This is the release for a drive tray's lever: one finger, well under 15 N, and the lever is free. Pushed shut, the lever must latch by itself.

Datums are the drive's connector end (x), the tray's middle (y, right positive) and the drive's base (z). The button turns on a 3 mm upright pin at x 162, y 30.6, in a slot from z 3.1 to 10.1 at its rear, x 149.3, that opens forward by 0.6 degrees above and below. It moves between stops 12 degrees apart: ribs behind it that end at x 159, y 24 (shut) and x 161.9, y 43 (pressed). The lever's tongue lies from x 170.3 to 173.2 and ends at y 32.0, with a ramp on its leading corner; the lever wants to move forward and may be pulled with 30 N. A coil spring, 3.6 across, pushes forward on the button at x 166.5, y 39.3, z 5.7, with 4 to 6 N. The front face around it is at about x 175, and lamps begin at y 48. It should stand out from a black front. V-0, 200,000 a year.

A hook in front of the tongue overlaps it by 1.4 mm. It sits 11.25 mm ahead of the pin, so 12 degrees move it 2.3 mm sideways and clear the tongue by 0.9. The holding face lies slightly to the right of the pin's line, so a pull on the lever turns the button further shut.

The finger presses a wing that stands about 5 mm proud of the front, 11.7 mm to the side of the pin. The spring acts at 8.7 mm, so the finger needs 3 to 4.5 N plus friction. On closing, the tongue's ramp pushes the hook aside and the spring snaps it back.

It is moulded in dark red PC-ABS V0, parted at its underside. The thick middle is cored from below, and a second pocket seats the spring. The gate is on the back of the hub, off the underside that slides on the slot's floor.

The part in OpenSCAD (millimetres):

```openscad
// Button.

$fn = 96;

DRAFT = 0.6; // degrees, of the outside and the pockets
SLOT_Z = [3.1, 10.1];
BUTTON_PIVOT = [162, 30.6];
DOWEL_D = 3;
LEVER_Z = [SLOT_Z[0] + 0.05, SLOT_Z[1]]; // the slot's draft gives the play
LEVER_TIP = [176.5, 30.2];
CATCH_X = 173.2;
CATCH_DEPTH = 1.4;
BUTTON_TAIL = 159;
COIL_X = [155, 166.5];
COIL_Y = 39.3;
COIL_Z = 5.7;
COIL_D = 3.6;

INNER_R = 0.01; // of the inner corners at the foot, they widen with the draft
EDGE_R = 0.5;   // of the rounded top edge
eps = 0.01;

// Outlines run counterclockwise; an edge is known by the angle of its outward normal.
function dir(a) = [cos(a), sin(a)];
function normal(p, q) = atan2(p.x - q.x, q.y - p.y);
function inset(p, a, b, d) = p - d / cos((b - a) / 2) * dir((a + b) / 2);
function bend(centre, r, a, b, n, d) =
    [for (i = [0 : n]) centre + (r - d) * dir(a + (b - a) * i / n)];

// the corner p between o and q, with radius r, in an outline that is inset by d
function corner(o, p, q, d, r = 0) =
    let (a = normal(o, p), t = (normal(p, q) - a + 540) % 360 - 180, b = a + t)
    t > 0 && r == 0 ? [inset(p, a, b, d)]
    : t > 0 ? bend(inset(p, a, b, r), r, a, b, ceil(t * $fn / 360), d)
    : bend(inset(p, a, b, -INNER_R), -INNER_R, a, b, 4, d);

function polygon_inset(points, d) =
    let (n = len(points))
    [for (i = [0 : n - 1])
        each corner(points[(i + n - 1) % n], points[i], points[(i + 1) % n], d)];

function ring(points, z) = [for (p = points) [p.x, p.y, z]];

// solid through a stack of rings with equal numbers of points
module skin(rings) {
    n = len(rings[0]);
    top = (len(rings) - 1) * n;
    polyhedron(
        points = [for (r = rings) each r],
        faces = [
            [for (i = [0 : n - 1]) i],
            [for (i = [n - 1 : -1 : 0]) top + i],
            for (k = [0 : len(rings) - 2], i = [0 : n - 1])
                let (a = k * n + i, b = k * n + (i + 1) % n)
                each [[a, a + n, b + n], [a, b + n, b]]
        ],
        convexity = 6
    );
}

// pocket from the foot of the button up, narrowing with the draft
module core(points, height) {
    foot = polygon_inset(points, 0);
    skin([
        ring(foot, LEVER_Z[0] - eps),
        ring(foot, LEVER_Z[0]),
        ring(polygon_inset(points, height * tan(DRAFT)), LEVER_Z[0] + height)
    ]);
}

module button_cores() {
    // the middle and the spring's seat are cored out from below
    half = COIL_D / 2 + 0.4;
    core([
        [164.7, 30.6], [167.8, 33.7], [175, 33.7], [177, 41.3],
        [COIL_X[1] + 1.4, 41.7], [COIL_X[1] + 1.4, 35.7], [164.7, 34.7]
    ], 5.2);
    core([
        [COIL_X[1] - 3, COIL_Y - half], [COIL_X[1], COIL_Y - half],
        [COIL_X[1], COIL_Y + half], [COIL_X[1] - 3, COIL_Y + half]
    ], COIL_Z + half - LEVER_Z[0]);
}

nose = LEVER_TIP[1] + 0.4;
hook = CATCH_X + 0.05;
back = COIL_X[1] - 2;
throat = nose + CATCH_DEPTH + 0.4;
right = COIL_Y + 4;

// the hollow front between the toe and the tip
toe = [176.6, nose];
tip = [180.3, 42.3];
shoulder = [175, right];
FRONT_R = 28;
TOE_R = 1;
TIP_R = 0.8;
SHOULDER_R = 4;
TAIL_R = 2;
FRONT_STEPS = 32;

front = (toe + tip) / 2
    + sqrt(pow(FRONT_R, 2) - pow(norm(tip - toe) / 2, 2)) * dir(normal(toe, tip));

toe_y = nose + TOE_R;
toe_centre = [front.x - sqrt(pow(FRONT_R + TOE_R, 2) - pow(toe_y - front.y, 2)), toe_y];
toe_angle = atan2(front.y - toe_centre.y, front.x - toe_centre.x);

slope = normal(tip, shoulder);
reach = (tip - front) * dir(slope) - TIP_R;
tip_centre = front + reach * dir(slope)
    + sqrt(pow(FRONT_R + TIP_R, 2) - pow(reach, 2)) * dir(slope + 90);
tip_angle = atan2(front.y - tip_centre.y, front.x - tip_centre.x);

// from the back over the tail to the hook
rear = [
    [back, right],
    [back, 36],
    [BUTTON_TAIL, 34],
    [BUTTON_TAIL, 23],
    [161, 23],
    [161, 27.6],
    [164, 27.6],
    [168.5, throat],
    [hook, throat],
    [hook, nose]
];

// the plan, its rear inset by d and its edge from the nose to the back by e
function wing(d, e) = [
    [hook + d, nose + e],
    each bend(toe_centre, TOE_R, -90, toe_angle, 24, e),
    for (i = [1 : FRONT_STEPS - 1])
        front - (FRONT_R + e) * dir(toe_angle + (tip_angle - toe_angle) * i / FRONT_STEPS),
    each bend(tip_centre, TIP_R, tip_angle, slope, 28, e),
    each corner(tip, shoulder, rear[0], e, SHOULDER_R),
    [back + d, right - e],
    for (i = [1 : len(rear) - 2])
        each corner(rear[i - 1], rear[i], rear[i + 1], d, i == 2 ? TAIL_R : 0)
];

module button_body() {
    height = LEVER_Z[1] - LEVER_Z[0];
    edge_z = height - EDGE_R;
    edge_inset = EDGE_R / cos(DRAFT) + edge_z * tan(DRAFT);
    steps = 12;
    skin([
        ring(wing(0, 0), LEVER_Z[0]),
        for (i = [0 : steps])
            let (
                a = DRAFT + (90 - DRAFT) * i / steps,
                z = edge_z + EDGE_R * sin(a)
            )
            ring(wing(z * tan(DRAFT), edge_inset - EDGE_R * cos(a)), LEVER_Z[0] + z)
    ]);
}

module button() {
    difference() {
        button_body();
        button_cores();
        translate(BUTTON_PIVOT) cylinder(r = DOWEL_D / 2 + 0.1, h = 15);
    }
}

button();
```
